This small gear turns on a fixed hardened pin of 2.015 mm and passes on the torque of a brass wheel fixed to it. Measured up the pin from the boss it rests on, the brass wheel takes 0.05 to 1.15 mm; its bore is 3.000 mm. The wheel to be driven spans 1.4 to 2.9 mm and stands 9.6 mm away; it has 52 teeth of module 0.3, shifted by -0.4. Another gear on the same pin begins at 3.2 mm. A stalled servo puts 0.047 N m through the part, and it runs at up to 4,150 rpm in grease. Our shop can't grind bores under 3 mm. Yearly need: 5,000.

At 9.6 mm centres a 52-tooth wheel leaves 12 teeth for the pinion, with a shift of +0.4. Stall means at most 0.047 / 0.0018 = 26 N at the teeth, about 200 MPa at the root over 1.5 mm of width. With wear on teeth and bore as well, I choose 42CrMo4, hardened.

The teeth are 2.0 mm long, enough to overlap the driven wheel at both faces. Below them a spigot of 3.025 mm, 1.1 mm long, takes the brass wheel as a press fit. It stays just under the 3.09 mm tooth root, so the hob runs out freely and the tooth ends form the wheel's shoulder.

The bore is 2.03 mm, 0.015 mm over the pin. The press fit squeezes it a little, since only 0.5 mm of wall is left there. Grinding is out, so the bore is reamed, then honed to size by hand with the wheel on.

The model, in CadQuery:

```python
"""First pinion, drawn upside down: z = 0 is the upper end of its teeth, 3.15 mm above the boss, and +z points down the pin."""

import math
import cadquery as cq

PINION_1 = (0.3, 12, 0.4)
BACKLASH = {0.3: 0.02, 0.4: 0.008, 0.5: 0.008}  # off each tooth, by module; the first two meshes hardly count at the output
PIN_BORE = 2.03
PRESS_1 = 0.025
PRESS_LEAD = 0.15
BORE_LEAD = 0.1
WHEEL_1_T, PINION_1_H, SPIGOT_1 = 1.1, 2.0, 3.0


def tan(degrees):
    return math.tan(math.radians(degrees))


def polar(r, degrees):
    return r * math.cos(math.radians(degrees)), r * math.sin(math.radians(degrees))


def tip_d(gear):
    module, count, shift = gear
    return module * (count + 2 + 2 * shift)


def root_d(gear):
    return tip_d(gear) - 4.5 * gear[0]


def tooth_flank(gear, pressure=20):
    """Radius and half angle of an involute tooth, at the flank's foot, middle and tip."""
    module, count, shift = gear
    base = module * count / 2 * math.cos(math.radians(pressure))
    involute = lambda a: math.tan(a) - a
    half = (math.pi / 2 + 2 * shift * tan(pressure) - BACKLASH[module] / module) / count + involute(math.radians(pressure))
    foot, tip = max(base, root_d(gear) / 2 + 0.3 * module), tip_d(gear) / 2
    return [(r, math.degrees(half - involute(math.acos(base / r)))) for r in (foot, (foot + tip) / 2, tip)]


def teeth(gear):
    """A spur gear's outline, with a tooth on +x."""
    flank, root, step = tooth_flank(gear), root_d(gear) / 2, 360 / gear[1]
    (foot, foot_half), (middle, middle_half), (tip, tip_half) = flank
    outline = cq.Workplane("XY").moveTo(*polar(foot, -foot_half))
    for at in (k * step for k in range(gear[1])):
        outline = (
            outline
            .threePointArc(polar(middle, at - middle_half), polar(tip, at - tip_half))
            .threePointArc(polar(tip, at), polar(tip, at + tip_half))
            .threePointArc(polar(middle, at + middle_half), polar(foot, at + foot_half))
            .threePointArc(polar(root, at + step / 2), polar(foot, at + step - foot_half))
        )
    return outline.close()


gear = PINION_1
width = PINION_1_H
seat_d = SPIGOT_1 + PRESS_1
spigot_h = WHEEL_1_T

pinion = (
    teeth(gear)
    .extrude(width)
    .union(cq.Workplane("XY", origin=(0, 0, width)).circle(seat_d / 2).extrude(spigot_h))
    .faces(">Z").edges().chamfer(PRESS_LEAD)
    .cut(cq.Workplane("XY").circle(PIN_BORE / 2).extrude(width + spigot_h))
    .faces(">Z").edges(cq.selectors.RadiusNthSelector(0)).chamfer(BORE_LEAD)
)

result = pinion
```
